The delimbing knives of a harvester head turn on upright pins in its shoulder, a box 596 mm wide. This part closes the box on top and holds the pins' upper ends.

Positions are (across, back) from the middle of the face on which the stem slides, in mm:
- Two knife pins, 40 diameter, at (±175, 30), each pressing sideways with up to 30 kN. M12 screws at (±137, 30) hold their flags.
- A 40 mm stud for a further knife at (-300, -30), and its 12 mm stop peg at (-200, -32), both pressed in.
- Cylinder pins below are reached through 38 mm openings at (153, 100) and (-192, 110).
- A cable grommet for a 22 mm hole at (-100, 118).
- The box's back is at 155. Between ±110, nothing may stand ahead of the face.
- 150 a year.

One flat plate holds all these pins in their true places, so I laser-cut it from S355. At 15 mm thick, a knife pin's 30 kN presses on 40 x 15 mm with 50 MPa, which is low for this steel. The same thickness gives the stud and peg a firm pressed seat.

The front edge follows the face in the middle, where the stem slides. Beside that it steps 8 mm forward, which leaves at least 18 mm of steel ahead of each knife pin. On the left it grows into an ear round the stud, with a rim of 16 mm.

The 40 mm seats are bored after welding, because the heat moves them by more than their fit allows. The laser leaves the peg's hole small, and it is drilled and reamed to 12 mm for the press fit, as a laser's cut is too uneven to grip the peg. The program draws the outer edges sharp; they must be broken by 0.3 mm after cutting, for the paint and for hands.

CAD program (FreeCAD, mm):

```python
"""Shoulder top. x is across and y back; z = 0 is the upper face, and z runs down toward the box."""

import math
import FreeCAD as App
import Part
from FreeCAD import Vector

UPPER_POSE = -27  # upper knives, from tip to tip
HEAVY = 15
PIN = 40
FLAG_ARM = 38
LUG_HIGH = 40
BACK_Z = 140
BACK = 155
TOP_EDGE = [(110, 0, 20), (-110, 0, 20), (-160, -8, 20), (-182, -56, 20), (-275, -66, 25), (-336, -66, 34), (-336, 5, 20), (-308, 20, 10), (-308, BACK, 6), (308, BACK, 6), (308, 10, 15),
            (280, -8, 15), (160, -8, 20)]
GROMMETS = ((36, 30), (22, 17))
UPPER_PIVOT = (175, 30)
UPPER_ANCHOR = (-153, BACK_Z - LUG_HIGH)
KNIFE_HEEL = (82, 105)  # radius and angle about the upper pivot
TOP_PIVOT = (-300, -30)
TOP_RANGE = (-6, 2.5)
TOP_STOP = 100
STOP_PEG = 12
STOP_HOLE = 29
LEAD_HOLE = (-100, 118)


def polar(r, angle, about=(0, 0)):
    return (about[0] + r * math.cos(math.radians(angle)), about[1] + r * math.sin(math.radians(angle)))


def both(u, v):
    return [(u, v), (-u, v)]


def rounded(corners):
    """Lines and arcs through the corners."""
    spots, count, marks = [Vector(x, y, 0) for x, y, _ in corners], len(corners), []
    for k, here in enumerate(spots):
        radius = corners[k][2]
        back, on = (spots[k - 1] - here).normalize(), (spots[(k + 1) % count] - here).normalize()
        half = back.getAngle(on) / 2
        leg = radius / math.tan(half)
        marks.append((here + back * leg, here + (back + on).normalize() * (radius / math.sin(half) - radius), here + on * leg))
    edges = []
    for k, (start, middle, end) in enumerate(marks):
        edges.append(Part.Arc(start, middle, end).toShape())
        following = marks[(k + 1) % count][0]
        if (following - end).Length > 1e-6:
            edges.append(Part.LineSegment(end, following).toShape())
    return edges


def outline(corners):
    return Part.Face(Part.Wire(rounded(corners)))


def plate(shape, t, *bores):
    """A flat plate; each bore is (diameter, places)."""
    piece = shape.extrude(Vector(0, 0, t))
    holes = [Part.makeCylinder(d / 2, t + 2, Vector(x, y, -1)) for d, spots in bores for x, y in spots]
    return piece.cut(holes)


UPPER_HEEL = polar(KNIFE_HEEL[0], KNIFE_HEEL[1] + UPPER_POSE, UPPER_PIVOT)
KNIFE_FLAGS = both(UPPER_PIVOT[0] - FLAG_ARM, UPPER_PIVOT[1])
STOP_AT = polar(TOP_STOP, TOP_RANGE[0] + math.degrees((STOP_HOLE - STOP_PEG) / 2 / TOP_STOP), TOP_PIVOT)

access = [(-u, v) for u, v in (UPPER_HEEL, UPPER_ANCHOR)]

result = plate(outline(TOP_EDGE), HEAVY, (PIN, [*both(*UPPER_PIVOT), TOP_PIVOT]), (38, access), (12, KNIFE_FLAGS), (STOP_PEG, [STOP_AT]), (GROMMETS[1][0], [LEAD_HOLE]))
Part.show(result)
```
